Wanted: the worm of a barrier gearmotor, 3,000 a year. It must drive a bronze wheel of 38 teeth, module 2.5, at 66 mm centres, by one tooth a turn, and must not let the wheel drive it back at rest. The wheel has straight teeth with a profile shift of -0.6, which brings the centres from 67.5 to 66 mm, and the motor shaft leans 3.4° to the wheel's plane to suit them. The motor shaft is 14.98 mm in diameter and has a shoulder, the datum, whose flat ends at 16 mm diameter; a 5 mm cross hole lies 8 mm above it, the wheel's axis crosses 34.1 mm above it, and a bush that steadies the shaft's tip begins at 55 mm. The shaft turns both ways at 1,520 rpm with up to 2 N m, and the wheel pushes along it with up to 710 N. The worm runs in fluid grease.

One start on a 40 mm pitch diameter gives a lead of 7.87 mm and a lead angle of 3.6°. Greased steel on bronze at rest has a friction angle near 6°, so the wheel can't turn the worm.

A worm this thick, 45 mm over the thread, would waste a long bar if it were cut on the motor shaft. It is therefore a separate piece with a 15 mm bore. The thread is 36 mm long, centred on the wheel. Below it, a 28 mm hub takes a 5 mm spring pin. The pin carries the torque, 2 / 0.015 = 133 N at each side, and the 710 N of thrust both ways; the shaft's narrow shoulder only sets the worm's place. The chamfer at the foot of the bore is therefore only 0.2 mm, which leaves a flat ring 0.3 mm wide on the shoulder; one of 0.5 mm would open to 16 mm, just where the shoulder's flat ends, and the two would meet on a mere edge. The shaft's designer is asked to keep the radius in the shoulder's inner corner below 0.2 mm, so that the chamfer clears it.

It is turned and threaded from 16MnCr5 and case-hardened, because the flanks slide all the time. The bore is then ground with the worm held on its flanks, so that the thread runs true, and the flanks are lapped.

CAD program (build123d, mm):

```python
"""Worm. Z runs up the motor shaft from the face of the motor's flange: the shaft's shoulder, the brief's datum, is at z = 45. The wheel lies toward -X."""

import math
from build123d import *

def slope(angle):
    return math.tan(math.radians(angle))


FOOT_CHAMFER = 0.2  # at the foot of the bore; so small that a flat ring is left to stand on the shaft's shoulder
WHEEL_Y = -89
MOTOR_Y = -168
MOTOR_TILT = 3.4
PRESSURE_ANGLE = 20
WORM_MODULE = 2.5
WORM_PITCH_D = 40
WORM_BACKLASH = 0.12
WORM_LEAD = round(math.pi * WORM_MODULE / math.cos(math.radians(MOTOR_TILT)), 2)
WORM_TIP_D, WORM_ROOT_D = WORM_PITCH_D + 2 * WORM_MODULE, WORM_PITCH_D - 2.5 * WORM_MODULE
WORM_ROOT_GAP = WORM_LEAD / 2 + WORM_BACKLASH - 2.5 * WORM_MODULE * math.tan(math.radians(PRESSURE_ANGLE))
WORM_MESH_Z = (WHEEL_Y - MOTOR_Y) / math.cos(math.radians(MOTOR_TILT))
WORM_BORE, WORM_HUB_D, WORM_FOOT, WORM_START, WORM_END, WORM_PIN_Z = 15, 28, 45, 61, 97, 53
WORM_PIN_D = 5


def outline(points, plane=Plane.XY):
    """A face through points (u, v); a third number rounds that corner."""
    with BuildSketch(plane) as sketch:
        with BuildLine():
            FilletPolyline(*[p[:2] for p in points], radius=[p[2] if len(p) > 2 else 0 for p in points], close=True)
        make_face()
    return sketch.sketch


def section(points):
    """The half section (radius, z) of a round piece."""
    return outline(points, Plane.XZ)


def worm_profile():
    """Its outside before the thread is cut, from the tip down."""
    root, tip, hub = WORM_ROOT_D / 2 - 0.5, WORM_TIP_D / 2, WORM_HUB_D / 2
    return [(root, WORM_END), (tip, WORM_END - 2), (tip, WORM_START), (hub, WORM_START), (hub, WORM_FOOT)]


# After hardening its flanks are lapped in place of thread grinding, and the bore is ground true to them
bore, root, tip = WORM_BORE / 2, WORM_ROOT_D / 2, WORM_TIP_D / 2
flare = (tip + 0.5 - root) * slope(PRESSURE_ANGLE)
first = WORM_MESH_Z - 4 * WORM_LEAD  # on +X the thread has a gap at the mesh, and so a ridge on the wheel's side
with BuildPart() as worm:
    revolve(section([(bore, WORM_END), *worm_profile(), (bore + FOOT_CHAMFER, WORM_FOOT), (bore, WORM_FOOT + FOOT_CHAMFER)]), Axis.Z)
    with BuildPart(mode=Mode.PRIVATE) as groove:
        with BuildLine():
            Helix(WORM_LEAD, WORM_LEAD, WORM_PITCH_D / 2)
        sweep(section([(root, -WORM_ROOT_GAP / 2), (tip + 0.5, -WORM_ROOT_GAP / 2 - flare), (tip + 0.5, WORM_ROOT_GAP / 2 + flare), (root, WORM_ROOT_GAP / 2)]), is_frenet=True)
    for turn in range(1, 7):
        with Locations((0, 0, first + turn * WORM_LEAD)):
            add(groove.part, mode=Mode.SUBTRACT)
    with Locations(Location((0, 0, WORM_PIN_Z), (0, 90, 0))):
        Cylinder(WORM_PIN_D / 2, WORM_HUB_D + 1, mode=Mode.SUBTRACT)

result = worm.part
```
